On a robot's intake, a chain-driven roller hangs between two sloping arms. This part stands on the left arm's outboard face; left is as seen from the robot's front. It holds the roller's motor above the arm and one end of a cross beam.

Datum: the roller's axis.
- The arm rises rearward at 15° through the roller's axis. Its bolts (No. 8) are 44.45 and 69.85 mm along it, 6.35 mm either side of its centreline.
- Motor shaft: 46.0 mm behind, 107.5 mm above. It needs at least 3 mm of travel to tighten the chain. Its bearing flat keys in 12.7 mm ahead of and behind the shaft.
- Two spacers hold the motor's plate and move with it: 25.4 mm ahead and 12.7 below the shaft; 25.4 behind and 25.4 below.
- The cross beam bolts to an upright face 12.7 mm behind the roller's axis, at heights 81.3, 106.7 and 119.4 mm, 7.95 mm inboard of this part's outer face.
- A chain guard bolts to the web's top with two No. 8 screws, 12.7 mm ahead of and behind the motor shaft, at height 119.4 mm. Its leg lies on the web's inboard face and reaches down to 113.1 mm.
- Chain pull at stall: 99 N.

One a year.

The motor and cross beam want an upright frame, while the arm slopes at 15°. I join the two in one sheet: a wide upright channel whose web runs on below as a tongue, cut to the arm's slope. A separate joint plate would add a bolted joint in the path of the chain's pull.

The material is 1.6 mm aluminium 5052, laser-cut and folded. The channel is 88.9 mm high and 66.7 mm wide. Its flanges turn inboard, 14.3 mm deep. The front one is the face for the cross beam, and both stiffen the web beside the motor. The tongue has no flanges, so it lies flat on the arm. It has four round 4.4 mm holes on the slope.

Shaft, bearing nubs and the spacers' screws pass through five upright slots, 8.6 mm long and 4.6 wide. They would allow 4 mm of travel, but the bearing's screws have 7.9 mm heads on the inboard face, which meet the chain guard's lower edge first. The motor can therefore move as a unit by 3.4 mm, from 105.7 to 109.1 mm above the roller's axis. The chain needs 3 mm. The rest of the web keeps the 12.7 mm hole grid.

The part in CadQuery (millimetres):

```python
"""Cheek left, the mirror image of the right one. Its origin lies on the web's outer face, 46.0 mm behind the roller's axis and 81.3 mm above it; x runs up, y forward and z inboard."""

import math
import cadquery as cq

P = 12.7  # hole grid
HOLE = 4.6  # square frame hole
T = 1.6  # sheet
BEND = 1.6  # inside radius
CORNER = 2.0
HALF = P + T  # half the width of a two-row channel, and the usual depth of a channel
CLEAR = 4.4  # clearance and pivot hole for No. 8
TAKE_UP, TAKE_UP_SHIFT = 4.0, 1.0  # one shaft of each chain is set in slots: their travel, and their middle from the grid hole
WHEEL_D = 69.85
AXLE_Z = WHEEL_D / 2
RAIL_TOP = AXLE_Z + HALF
TRAY_SLOPE, TRAY_Y = 14, 4.8
DECK_RAIL_U = 19 * P
TRAY_Z = RAIL_TOP - (DECK_RAIL_U - HALF) * math.sin(math.radians(TRAY_SLOPE)) + HALF * math.cos(math.radians(TRAY_SLOPE))  # height of the sloping tray that carries the arm's pivot
SPINE_U = DECK_RAIL_U + 2 * HALF - P / 2
ARM_U, ARM_W = SPINE_U - 5 * P, 7.5 * P  # the intake's pivot
ARM_SLOPE = 15
CROSS_Y = -21.6
CROSS_Z = 193.5
CHEEK_HOLES, CHEEK_ROWS = 7, 5
CHEEK_Y, CHEEK_TOP = CROSS_Y + 2 * T + CHEEK_ROWS * P / 2, CROSS_Z + 2 * P
CHEEK_BOLTS = [(a * P, n * P) for a in (-13.5, -11.5) for n in (-0.5, 0.5)]  # along and across the arm
INTAKE_SLOT_Z = CROSS_Z + P / 2 + TAKE_UP_SHIFT
INTAKE_MOTOR_TIES = [(-2 * P, -P), (2 * P, -2 * P)]  # standoffs between motor plate and cheek, from the motor's shaft


def turned(x, y, angle):
    c, s = math.cos(math.radians(angle)), math.sin(math.radians(angle))
    return x * c - y * s, x * s + y * c


def row(count, middle=0.0):
    return [middle + (k - (count - 1) / 2) * P for k in range(count)]


def grid(xs, ys):
    return [(x, y) for x in xs for y in ys]


def away_from(points, others, gap=7.0):
    return [p for p in points if all(math.dist(p, q) > gap for q in others)]


pivot_y, pivot_z = turned(ARM_U, ARM_W, TRAY_SLOPE)
ARM_PIVOT = (TRAY_Y + pivot_y, TRAY_Z + pivot_z)

# A wide channel whose web goes on as a tongue to the sloping arm. Motor and bearing slide in slots, to take up the chain.
x, y = CHEEK_HOLES * P / 2, CHEEK_ROWS * P / 2
middle_z = CHEEK_TOP - x


def on_arm(along, across):
    dy, dz = turned(along, across, ARM_SLOPE)
    return ARM_PIVOT[1] + dz - middle_z, CHEEK_Y - ARM_PIVOT[0] - dy


front, neck, rear = on_arm(CHEEK_BOLTS[0][0] - 8, -P), on_arm(CHEEK_BOLTS[0][0] - 8, 9), on_arm(CHEEK_BOLTS[-1][0] + 5, -P)
bolts = [on_arm(*p) for p in CHEEK_BOLTS]
slots = [(INTAKE_SLOT_Z + up - middle_z, -back) for back, up in grid(row(3), [0]) + INTAKE_MOTOR_TIES]
squares = grid(row(CHEEK_HOLES), row(CHEEK_ROWS)) + away_from(grid([-x - P / 2], row(3)), bolts)
squares = away_from(squares, slots, HOLE)  # a slot takes the place of a square hole

inside = (
    cq.Workplane("XY", origin=(0, 0, T))
    .box(2 * x, 2 * y, P, centered=(True, True, False))
    .edges("|X and <Z")
    .fillet(BEND)
)
channel = (
    cq.Workplane("XY")
    .box(2 * x, 2 * (y + T), HALF, centered=(True, True, False))
    .edges("|X and <Z")
    .fillet(BEND + T)
    .cut(inside)
    .edges("|Y and >Z")
    .fillet(CORNER)
)

tongue = (
    cq.Workplane("XY")
    .polyline([(-x, BEND - y), (-x - 5, rear[1]), rear, front, neck, (-x - 6, y - BEND - 1), (-x, y - BEND)])
    .close()
    .extrude(T)
    .edges("|Z and (not >X)")
    .fillet(CORNER)
)

web_holes = (
    cq.Workplane("XY")
    .pushPoints(squares)
    .rect(HOLE, HOLE)
    .pushPoints(slots)
    .rect(HOLE + TAKE_UP, HOLE)
    .pushPoints(bolts)
    .circle(CLEAR / 2)
    .extrude(T)
)
flange_holes = (
    cq.Workplane("XZ")
    .pushPoints(grid(row(CHEEK_HOLES), [T + P / 2]))
    .rect(HOLE, HOLE)
    .extrude(y + 2 * T, both=True)
)

result = channel.union(tongue).cut(web_holes).cut(flange_holes)
```
